A 6.3 mm signal lead leaves a motor's encoder cover through this block, which must keep out water and keep any pull, push or twist on the lead away from its wires. Taking the block's middle on the cover's flat as zero and, looking rearward, first right and then rearward as positive, M2.5 threads, which go through the cover's wall and get thread sealant, lie at (-8.5, -5.2) and (8.5, 5.2) mm for pan heads 5 mm across and 2.1 mm high, and the wires go down through an 11 x 5.2 mm slot at (0, 3.1) mm; the flat starts at -9.4 mm, the cover ends at 10.1 mm, and 20 mm of height is free. The lead leaves forward, with a grommet for an 8 mm hole in a 1.6 mm wall, a crimped hexagonal ring 8 mm across flats and 3 mm long, and a loose fork, 9.3 x 10 x 1 mm, to go behind the ring; the gasket below is 1.3 mm thick and wants about a quarter of squeeze. Surfaces reach 100 °C; 100,000 a year.

A hollow box with many small inner walls means a moulding, and glass-filled polyamide stands the heat and the screws' pressure.

The screws sit in opposite corners, which leaves the front right corner free. So the lead leaves 4.5 mm right of the middle, 6.4 mm up, through an 8 mm hole in a 1.6 mm wall.

Behind the hole two cheeks form a nest, open from below. They stand 8.2 mm apart at the ring, so its flats can't turn. In front they close to a 6.7 mm neck, which the ring can't be pulled through. Behind it a groove takes the fork against push.

Each screw passes a pillar that ends below in a stop 4.8 mm across and 1 mm high, which sets the gasket's squeeze at 0.3 mm. The heads sit at 10.6 mm in pockets open to two sides, 0.2 mm below the 12.9 mm top. Outer walls lean 1 degree; one slide forms the lead's hole.

CAD program (build123d, mm):

```python
"""Encoder block."""

import math
from build123d import *

CLEAR = {2: 2.2, 2.5: 2.9, 3: 3.4, 4: 4.5}
SHELL_DRAFT = 1
ENCODER_BLOCK = (24, 17.5, 12.9)
ENCODER_SCREWS, ENCODER_SEAT, ENCODER_LEAD = [(-8.5, -5.2), (8.5, 5.2)], 10.6, (4.5, 6.4)
BLOCK_R, BLOCK_POCKET_R = 1, 2.9
BLOCK_WALL, POCKET_WALL, STOP_D, SEAL_LAND, GASKET_T, GASKET_GAP = 1.6, 1.3, 4.8, 0.8, 1.3, 1
GROMMET_HOLE = 8
FERRULE_AF = 8
FERRULE_L = 3
FERRULE_AT = 3.75
NEST_PLAY, NEST_W, NEST_RIB, NEST_NECK, NEST_DRAFT = 0.1, 9.6, 1, 6.7, 0.5  # the ring's nest in its block
FORK_H = 10
FORK_T = 1
UP = (Align.CENTER, Align.CENTER, Align.MIN)


def slope(degrees):
    return math.tan(math.radians(degrees))


def outline(*corners, plane=Plane.XY):
    """A closed outline through corners (u, v), or (u, v, radius) where it is rounded."""
    with BuildSketch(plane) as sketch:
        with BuildLine():
            Polyline(*[c[:2] for c in corners], close=True)
        make_face()
        for u, v, radius in (c for c in corners if len(c) == 3):
            fillet(sketch.vertices().sort_by_distance((u, v, 0))[0], radius)
    return sketch.sketch


def pocket(at, radius, ways, reach=9):
    """Room round a screw's head that is open toward one way, or toward two and the corner between."""
    with BuildSketch() as sketch:
        with Locations(at):
            Circle(radius)
            for way in ways:
                Rectangle(reach, 2 * radius, rotation=way, align=(Align.MIN, Align.CENTER))
            if len(ways) == 2:
                Rectangle(reach, reach, rotation=min(ways), align=(Align.MIN, Align.MIN))
    return sketch.sketch


ENCODER_WAYS = [[180, 270], [0, 90]]


def block_outline(size, inset, z):
    with BuildSketch(Plane.XY.offset(z)) as sketch:
        RectangleRounded(size[0] - 2 * inset, size[1] - 2 * inset, BLOCK_R)
    return sketch.sketch


FORK_AT = FERRULE_AT + FERRULE_L + NEST_PLAY
FORK_Z = (GASKET_GAP + GASKET_T) / 2
NEST_L = FORK_AT + FORK_T + NEST_PLAY + NEST_RIB


def nest_outline():
    """The room between the nest's cheeks, along the lead from the block's face: grommet's rim, neck, crimp ring, groove for the fork, and the way in."""
    wide, ring = NEST_W / 2, FERRULE_AF / 2 + NEST_PLAY
    steps = [(wide, 0), (NEST_NECK / 2, FERRULE_AT - NEST_RIB), (ring, FERRULE_AT - NEST_PLAY / 2), (wide, FORK_AT - NEST_PLAY), (ring, NEST_L - NEST_RIB), (0, NEST_L + 1)]
    side = [corner for (x, start), (_, end) in zip(steps, steps[1:]) for corner in ((x, start), (x, end))]
    return outline(*side, *[(-x, y) for x, y in side[::-1]])


def block_room(size, screws, ways, seat, lead, corner=0):
    """The hollow under a block: round its screw pillars, higher up round their pockets, and round the nest that keeps the lead from pull and twist."""
    high, face = size[2] - BLOCK_WALL, Pos(lead[0], 0.1 - size[1] / 2)
    with BuildPart() as nest:
        with BuildSketch(Plane.XY.offset(high)):
            with Locations(face):
                Rectangle(NEST_W + 2 * BLOCK_WALL, NEST_L + 0.1, align=(Align.CENTER, Align.MIN))
        extrude(amount=GASKET_GAP - high, taper=NEST_DRAFT)
        extrude(Pos(0, 0, GASKET_GAP) * face * nest_outline(), amount=high - GASKET_GAP, dir=(0, 0, 1), taper=NEST_DRAFT, mode=Mode.SUBTRACT)
        # a roof more than 1 mm above the ring or the fork would need a rib down to it; this block's roof is low enough without
        for along, top in [(FERRULE_AT + FERRULE_L / 2, lead[1] + FERRULE_AF / math.sqrt(3)), (FORK_AT + FORK_T / 2, FORK_Z + FORK_H)]:
            if high - top > NEST_RIB:
                with BuildSketch(Plane.XY.offset(high)):
                    with Locations(face * Pos(0, along)):
                        Rectangle(NEST_W + BLOCK_WALL, FORK_T + 2 * NEST_PLAY)
                extrude(amount=top + NEST_PLAY - high, taper=NEST_DRAFT)
    with BuildPart() as room:
        extrude(block_outline(size, BLOCK_WALL, GASKET_GAP), amount=high - GASKET_GAP, taper=SHELL_DRAFT)
        for at, open_to in zip(screws, ways):
            for radius, foot in [(STOP_D / 2 + SEAL_LAND, GASKET_GAP), (BLOCK_POCKET_R + POCKET_WALL, seat - POCKET_WALL)]:
                grown = radius + (high - foot) * slope(SHELL_DRAFT)
                extrude(Pos(0, 0, high) * pocket(at, grown, open_to), amount=high - foot, dir=(0, 0, -1), taper=SHELL_DRAFT, mode=Mode.SUBTRACT)
        if corner:
            beside = lambda edge: abs(edge.center().X) > size[0] / 2 - BLOCK_WALL - 0.3 and abs(edge.center().Y) < size[1] / 2 - BLOCK_WALL - 2 * BLOCK_R
            fillet([edge for edge in room.edges() if beside(edge) and edge.bounding_box().size.Z > 1], corner)
            fillet(room.faces().sort_by(Axis.Z)[-1].edges(), corner - 0.1)
        add(nest.part, mode=Mode.SUBTRACT)
    return room.part


size = ENCODER_BLOCK
screws = ENCODER_SCREWS
ways = ENCODER_WAYS
seat = ENCODER_SEAT
lead = ENCODER_LEAD
corner = 0

with BuildPart() as block:
    extrude(block_outline(size, 0, GASKET_GAP), amount=size[2] - GASKET_GAP, taper=SHELL_DRAFT)
    fillet(block.faces().sort_by(Axis.Z)[-1].edges(), 0.4)
    add(block_room(size, screws, ways, seat, lead, corner), mode=Mode.SUBTRACT)
    for at, open_to in zip(screws, ways):
        extrude(Pos(0, 0, size[2]) * pocket(at, BLOCK_POCKET_R, open_to), amount=size[2] - seat, dir=(0, 0, -1), taper=SHELL_DRAFT, mode=Mode.SUBTRACT)
    with Locations(*screws):
        Cylinder(STOP_D / 2, GASKET_GAP, align=UP)  # stops, which set the gasket's squeeze
        Cone(CLEAR[2.5] / 2 + 0.1, CLEAR[2.5] / 2, seat, align=UP, mode=Mode.SUBTRACT)
    with BuildSketch(Plane.XZ.offset(size[1] / 2)):
        with Locations(lead):
            Circle(GROMMET_HOLE / 2)
    extrude(amount=-BLOCK_WALL - 0.5, mode=Mode.SUBTRACT)

result = block.part
```
